Two upright panels, with their inner faces 24 mm apart, form the case into which a drone's fin folds, and tie its pivot to the hull floor and the deck. From the fin's pivot, forward and up, each panel reaches from a tail cone at −26 mm to a cross frame at 384 mm, over a floor at −107.7 mm and under a deck that rises from 11.7 mm at the rear through 18.7 mm at 100 and 24.7 mm at 250 to 28.6 mm in front; M4 bolts pass at (0, 0), (10.4, −46.4) and (−14, −92), and a 5 mm lock pin, located by metal cheeks on the inner faces, at (14.5, −7.5). The fin brings 29 N sideways, 185 mm above the pivot, and its spring pulls 35 N; 48 panels are needed a year, light and proof against damp.

The load is small and sits at the rear, while the panel is 410 mm long. Plywood of 3 mm, laser-cut and sealed, is stiff enough on edge and glues well to floor, deck and frame. The laser follows the deck's curve directly, leaving 0.1 to 0.2 mm for glue.

The rear 62 mm stays solid, because all three bolts and the pin pass there. Ahead of it are three windows of 98 × 94 mm with 24 mm corners. They take out about half of the panel's area and leave bars 17 mm wide between them.

The bolt holes are 4.5 mm and the pin's hole is 5.5 mm. Both are loose on purpose: the metal cheeks locate bolts and pin, and a tight hole in wood would only fight them.

CAD program (build123d, mm):

```python
"""Fin case side. X points forward and Y up; the fin's pivot, the brief's datum, lies at (-850, 11)."""

from functools import cache
from build123d import *

BOND = 0.1  # bond line
BELLY_Z = -98
DECK_Z = 58
FUSELAGE = (  # x, half width, top, bottom, shoulder radius, bilge radius
    (-900, 40, 23, BELLY_Z, 14, 22),
    (-876, 46, 24, BELLY_Z, 15, 24),
    (-750, 80, 31, BELLY_Z, 20, 40),
    (-600, 110, 37, BELLY_Z, 24, 50),
    (-460, 124, 41, BELLY_Z, 26, 55),
    (-320, 130, 43, BELLY_Z, 28, 55),
    (-200, 132, 50, BELLY_Z, 30, 55),
    (-60, 132, DECK_Z, BELLY_Z, 30, 55),
    (350, 132, DECK_Z, BELLY_Z, 30, 55),
    (385, 128, DECK_Z, -97, 32, 55),
    (430, 107, 57, -91, 36, 52),
    (475, 78, 55, -73, 41, 47),
    (524, 54, 51, -52, 44, 44),
)
TAIL_X = -876
WALL = 1.3
FLOOR_Z = BELLY_Z + WALL
PLY = 3
BAY_FRAME_X = -466
FIN_PIVOT, FIN_FOLD = (-850, 11), 92  # folded, it dips away from the lower wing
TANG_X = (14, 42)
FIN_SLEEVE_D = 8
FIN_STOP = Vector(TANG_X[1] + FIN_SLEEVE_D / 2, 12).rotate(Axis.Z, -FIN_FOLD)
FIN_BOLTS = ((0, 0), (FIN_STOP.X, FIN_STOP.Y), (-14, -92))  # pivot, folded stop, spring anchor
FIN_PIN_AT = (14.5, -7.5)
FIN_PIN_HOLES, FIN_BOLT_WAY_D = {"cheek": 5, "tang": 5, "case": 5.5, "deck": 7}, 10  # cheeks and tang are H7, sized last: reamed in line at assembly, with the fin on each stop
CLEAR = {2.2: 2.4, 2.9: 3.2, 3: 3.4, 4: 4.5, 5: 5.5, 6: 6.6}
CUT = Mode.SUBTRACT


def outline(corners):
    """A face through (x, y) or (x, y, radius) corners."""
    with BuildSketch(mode=Mode.PRIVATE) as shape:
        Polygon(*[c[:2] for c in corners], align=None)
        for corner in corners:
            if len(corner) > 2:
                fillet(shape.vertices().sort_by_distance((*corner[:2], 0))[0], corner[2])
    face = shape.sketch.face()
    return face if face.normal_at().Z > 0 else -face


def fuselage_row(x):
    """Half width, top, bottom and corner radii at x, on curves that never overshoot the rows."""
    rates = [[(v - u) / (b[0] - a[0]) for u, v in zip(a, b)] for a, b in zip(FUSELAGE, FUSELAGE[1:])]
    slopes = [rates[0], *([2 * p * q / (p + q) if p * q > 0 else 0 for p, q in zip(a, b)] for a, b in zip(rates, rates[1:])), rates[-1]]
    k = min(max(sum(row[0] <= x for row in FUSELAGE) - 1, 0), len(rates) - 1)
    h = FUSELAGE[k + 1][0] - FUSELAGE[k][0]
    t = (x - FUSELAGE[k][0]) / h
    return [(1 + 2 * t) * (1 - t) ** 2 * a + t * (1 - t) ** 2 * h * p + t * t * (3 - 2 * t) * b + t * t * (t - 1) * h * q
            for a, b, p, q in zip(FUSELAGE[k], FUSELAGE[k + 1], slopes[k], slopes[k + 1])][1:]


DECK_SIDE_HOLES = ((FIN_PIVOT, FIN_BOLT_WAY_D), ((FIN_PIVOT[0] + FIN_PIN_AT[0], FIN_PIVOT[1] + FIN_PIN_AT[1]), FIN_PIN_HOLES["deck"]))


@cache
def make_case_side():  # the fin folds between two of these
    with BuildPart() as side:
        with BuildSketch():
            stations = [TAIL_X + (BAY_FRAME_X - TAIL_X) * k / 8 for k in range(8, -1, -1)]
            add(outline([(TAIL_X, FLOOR_Z + BOND), (BAY_FRAME_X, FLOOR_Z + BOND), *[(x, fuselage_row(x)[1] - WALL - 2 * BOND) for x in stations]]))
            with Locations(*[(x, -34) for x in (-765, -650, -535)]):
                RectangleRounded(98, 94, 24, mode=CUT)
            with Locations(*[(FIN_PIVOT[0] + x, FIN_PIVOT[1] + z) for x, z in FIN_BOLTS]):
                Circle(CLEAR[4] / 2, mode=CUT)
            with Locations(DECK_SIDE_HOLES[1][0]):
                Circle(FIN_PIN_HOLES["case"] / 2, mode=CUT)
        extrude(amount=PLY)
    return side.part


result = make_case_side()
```
